- Carries the left hip drive of a gait trainer. Positions are (rearward, up) in mm from the crank's axis.
- Crank bearing housing: 76 mm spigot at (0, 0). Gearbox: four M6 screws at (±28, ±35).
- Hip shaft: 20 mm seat at (93, 23), with a nut on the outer side.
- Support: four M8 pillars on the outer side at (-110, 31), (-110, -23), (126, 33), (108, -97).
- Home switch: two M3 screws at (-59, 40) and (-64, 31).
- A sheet cover is screwed to the top edge at height 58 and the lower edge at -122.
- The thigh, 25 mm deep, swings 3 mm off the inner face, 23 degrees forward and 16.5 back about the hip shaft. It must not shear past an edge.
- A 78 mm upright motor, centred 67 ahead and 46 outboard of the inner face, rises to -72.
- Load: 6.8 kN from the knee link, about 50 mm inboard; 100 N m drive torque.
- 300 a year.

Crank and hip shaft push against each other through the leg's rods, so both belong in one stiff plate. I take 10 mm S355, laser-cut, with the hip shaft's 20 mm hole reamed. The crank housing's opening is 76.3 mm.

The outline is 276 × 180 mm and reaches both cover edges. M4 threads in the middle of the 10 mm edges hold the cover, two above and one below. Behind the thigh the plate has only holes that the hip shaft and flush screws fill. Its rear edge flares by 12 mm toward the bottom, where the thigh swings furthest back, so the thigh never swings past a side edge.

The lower front corner is cut away, because the motor's can comes 3 mm into the plate's thickness there. The remaining edge stays 6 mm from it.

The pillar screws are countersunk on the inner face, since the thigh passes 3 mm away and any raised head would catch it. Stiffness under the tilting load needs a bench test.

CAD program (CadQuery, mm):

```python
"""Left drive plate."""

import cadquery as cq

SIDES = (1, -1)
CLEAR = {3: 3.4, 4: 4.5, 5: 5.5, 6: 6.6, 8: 9, 10: 11}  # ISO 273 medium
SINK = 2.24  # ISO 10642 head, times the thread
LEAD_IN = 0.5
BLIND_M4 = (4, 9, 3.3, 12)
SKIN = 2
HIP = cq.Vector(0, 245, 1050)
CRANK = cq.Vector(0, 152, 1027)
THROW = 29
HOUSING_Z = (903, 1087)
FLOOR_TOP = HOUSING_Z[0] + SKIN
FLOOR_SCREW_Y = 130
DRIVE_T = 10
DRIVE_TOP, TOP_SCREWS = HOUSING_Z[1] - SKIN, (110, 200)
DRIVE_OUTLINE = [(29, DRIVE_TOP), (29, 986), (112, 986), (112, FLOOR_TOP), (305, FLOOR_TOP), (293, 945), (293, DRIVE_TOP)]  # backs the thigh's whole swing, so that it shears past no edge
PILLARS = [(42, 1058), (42, 1004), (278, 1060), (260, 930)]
GEARBOX_SCREWS = (56, 70)
CRANK_EYE = 18
CASE_D = 76
SENSOR = (10, 30, 18)
SENSOR_GAP = 2
SENSOR_SCREWS = 10
SENSOR_REACH = THROW + CRANK_EYE + SENSOR_GAP + SENSOR[1] / 2
SENSOR_RISE = 30  # degrees; the home switch sits ahead of and above the crank, beyond a finger's reach from under the cover
SHAFT_HOLE = 20


def rounded(corners, radii, thickness):
    body = cq.Workplane("YZ").polyline(corners).close().extrude(thickness)
    for (y, z), radius in zip(corners, radii):
        corner = cq.selectors.NearestToPointSelector((thickness / 2, y, z))
        body = body.edges("|X").edges(corner).fillet(radius)
    return body


def tapped(thread, depth, core, drilled):
    """A blind thread with the drilled hole and its point below it."""
    return (
        cq.Workplane("XZ")
        .polyline([
            (0, 0),
            (thread / 2, 0),
            (thread / 2, -depth),
            (core / 2, -depth),
            (core / 2, -drilled),
            (0, -drilled - 0.3 * core),
        ])
        .close()
        .revolve(360, (0, 0, 0), (0, 1, 0))
    )


def from_crank(points):
    return [(y - CRANK.y, z - CRANK.z) for y, z in points]


GEARBOX_HOLES = [(y * GEARBOX_SCREWS[0] / 2, z * GEARBOX_SCREWS[1] / 2) for y in SIDES for z in SIDES]
SENSOR_AT = cq.Location(CRANK, cq.Vector(1, 0, 0), -SENSOR_RISE) * cq.Location(cq.Vector(0, -SENSOR_REACH, 0))
SENSOR_EYES = [(-7, end * SENSOR_SCREWS / 2) for end in SIDES]
SENSOR_HOLES = [(SENSOR_AT * cq.Location(cq.Vector(0, y, z))).toTuple()[0][1:] for y, z in SENSOR_EYES]
TOP_HOLES, FLOOR_HOLE = [(y, DRIVE_TOP) for y in TOP_SCREWS], (FLOOR_SCREW_Y, FLOOR_TOP)

plate = rounded(from_crank(DRIVE_OUTLINE), [16, 14, 14, 8, 3, 20, 14], DRIVE_T)
plate = (
    plate.copyWorkplane(cq.Workplane("YZ", origin=(DRIVE_T, 0, 0)))
    .pushPoints([(0, 0)])
    .hole(CASE_D + 0.3)
    .pushPoints(from_crank(SENSOR_HOLES))
    .hole(3)
    .pushPoints(GEARBOX_HOLES)
    .hole(CLEAR[6])
)

# The shaft's seat is reamed to H7, with a lead-in
plate = (
    plate.copyWorkplane(cq.Workplane("ZY"))
    .pushPoints([(HIP.z - CRANK.z, HIP.y - CRANK.y)])
    .cskHole(SHAFT_HOLE, SHAFT_HOLE + 2 * LEAD_IN, 90)
    .pushPoints([(z, y) for y, z in from_crank(PILLARS)])
    .cskHole(CLEAR[8], SINK * 8, 90)
)

thread = tapped(*BLIND_M4)
for y, z in from_crank(TOP_HOLES):
    plate = plate.cut(thread.translate((DRIVE_T / 2, y, z)))
plate = plate.cut(
    thread.rotate((0, 0, 0), (1, 0, 0), 180).translate((DRIVE_T / 2, *from_crank([FLOOR_HOLE])[0]))
)

result = plate
```
